Please design the guide for the plunger of a dial indicator; we need 4,000 a year. Heights are from the case's inner floor, positive inward. The case wall has an 8.5 mm hole from 0 to -4, under a pocket 10.5 mm across. Outside, 10 mm thick holders grip an 8 mm stem anywhere from -4 to -16, with an M5 screw that presses up to 1,500 N.

The plunger has a 1 mm long inner land, 3.994 mm across, at 2.5 to 3.5 at rest. Its outer face is 3.988 mm, from -9 down to -24.5, where a 5 mm contact point begins. It moves 3.3 mm inward and must stay free when clamped. A pin standing out of its side has a 1.994 mm collar, 4.0 to 4.8 mm from the plunger's axis and at height 1.5 at rest. The collar must keep the plunger from turning and stop it at rest against a spring of about 1 N. A 2 mm cam turns 6.5 mm from the plunger's axis, on the pin's side. Light oil, dry shop.

The guide must survive a holder's screw, so the running faces go where no screw presses. I turn it from phosphor bronze, which runs well against a steel plunger, then hone the bore and lap the slot.

The 4 mm bore guides only in the head and in the last 2 mm. Between them it is opened to 4.2 mm, under the press fit and the whole 12 mm stem. The outer guide sits in a 7 mm spout that runs 4 mm past the stem. It ends at -20, and the contact point comes no nearer than -21.2.

The 8.52 mm seat is pressed into the case until the 10 mm head lands on the floor. The head leaves 0.5 mm to the cam. It is 7.5 mm high, so the inner land stays in the bore at full stroke.

A 2 mm slot through one side of the head guides the collar with 0.006 mm of play. Its round end, centred at 1.5, is the rest stop. The slot is open at the top, so plunger and pin drop in together.

The model, in FreeCAD:

```python
"""Bush."""

import FreeCAD as App
import Part
from FreeCAD import Vector

CHAMFER = 0.3
TIGHT = 0.02  # interference of the small press fits, on the shaft
CASE_H = 17
WELL_DEPTH = 13
STEM_D, STEM_L, BUSH_D, BUSH_L, BUSH_BORE = 8, 12, 8.5, CASE_H - WELL_DEPTH, 4
HEAD_D, HEAD_H, SLOT_W, SLOT_END = 10, 7.5, 2, 1.5
SPOUT_D, SPOUT_L, GUIDE_L = 7, 4, 2  # beyond the stem, where no holder grips; the plunger's outer guide is in its end
STEM_END = -BUSH_L - STEM_L
BUSH_END = STEM_END - SPOUT_L
CHAMBER_D, CHAMBER_TOP = 4.2, 1  # the bore is relieved where the press fit or a holder's screw closes it

seat_r = (BUSH_D + TIGHT) / 2
profile = [
    # head
    (BUSH_BORE / 2 + CHAMFER, HEAD_H),
    (HEAD_D / 2, HEAD_H),
    (HEAD_D / 2, 0),
    # seat
    (seat_r, 0),
    (seat_r, -BUSH_L + seat_r - STEM_D / 2),
    (STEM_D / 2, -BUSH_L),
    # stem
    (STEM_D / 2, STEM_END + CHAMFER),
    (STEM_D / 2 - CHAMFER, STEM_END),
    # spout
    (SPOUT_D / 2, STEM_END),
    (SPOUT_D / 2, BUSH_END + CHAMFER),
    (SPOUT_D / 2 - CHAMFER, BUSH_END),
    # bore and chamber
    (BUSH_BORE / 2, BUSH_END),
    (BUSH_BORE / 2, BUSH_END + GUIDE_L),
    (CHAMBER_D / 2, BUSH_END + GUIDE_L),
    (CHAMBER_D / 2, CHAMBER_TOP),
    (BUSH_BORE / 2, CHAMBER_TOP),
    (BUSH_BORE / 2, HEAD_H - CHAMFER),
]
points = [Vector(r, 0, z) for r, z in profile]
body = Part.Face(Part.makePolygon(points + points[:1])).revolve(Vector(0, 0, 0), Vector(0, 0, 1), 360)

slot = Part.makeBox(SLOT_W, HEAD_D, HEAD_H, Vector(-SLOT_W / 2, -HEAD_D, SLOT_END)).fuse(
    Part.makeCylinder(SLOT_W / 2, HEAD_D, Vector(0, 0, SLOT_END), Vector(0, -1, 0))
)

bush = body.cut(slot).removeSplitter()

result = bush
Part.show(result)
```
